The back of an oil-filled transformer tank is cut open into a panel of cooling fins, so it can't carry the oil's pressure by itself. A stiffener is needed inside, below the openings, to take that load to the side walls.

- The side walls' inner faces are 990 mm apart. They meet the back in bends of 6 mm inside radius.
- Heights from the pad: floor 85 mm, lower edge of the openings 215 mm.
- Later the core's feet are lowered past, 32 mm from the back wall.
- At mid-width a 20 mm thick prop stands on the floor and supports the stiffener's front up to 195 mm.
- Load: half the pressure on 880 × 970 mm of openings at 69 kPa, or 29 kN, plus the oil's head.
- It lies in hot oil. No oil may stay trapped behind it when the tank is drained.
- 300 a year.

With only 32 mm between the back wall and the core's feet, a deep rib won't fit. The part is therefore a wide, shallow channel, 105 mm high and 28 mm deep, which leaves 4 mm to the feet. Its toes are welded to the back wall, and together they form a stiff closed box.

It is laser-cut from 5 mm S235 and folded twice. At 990 mm long it reaches both side walls, where its ends are welded. It stands from 100 to 205 mm above the pad, clear of the floor and 10 mm under the openings.

Each of the four toe corners has a quarter-round notch of 8 mm radius. The notches clear the wall's 6 mm bends and let oil in and out of the box.

I estimate stresses up to 225 MPa at relief pressure. That is close to the steel's 235 MPa yield, so this part needs a pressure test.

The part in CadQuery (millimetres):

```python
"""Lower rear channel.

x = 0 is the back wall's inner face, and the core is toward -x.
z = 0 is the channel's mid-height, 152.5 above the pad.
"""

import cadquery as cq

TANK_W = 1000
WALL_T = 5
REAR_CHANNEL_D, REAR_CHANNEL_ZS, REAR_CHANNEL_VENT = 28, ((100, 205), (1195, 1375)), 8

zs = REAR_CHANNEL_ZS[0]

height, half = zs[1] - zs[0], TANK_W / 2 - WALL_T


def block(depth, height, r):
    """A full-length block in front of x = 0, its two long front edges rounded."""
    return (
        cq.Workplane("XY")
        .box(depth, 2 * half, height)
        .translate((-depth / 2, 0, 0))
        .edges("|Y and <X")
        .fillet(r)
    )


# the inside bend radius is one thickness
rib = block(REAR_CHANNEL_D, height, 2 * WALL_T).cut(
    block(REAR_CHANNEL_D - WALL_T, height - 2 * WALL_T, WALL_T)
)

vents = (
    cq.Workplane("XY")
    .pushPoints([(0, -half), (0, half)])
    .circle(REAR_CHANNEL_VENT)
    .extrude(height, both=True)
)

result = rib.cut(vents)
```
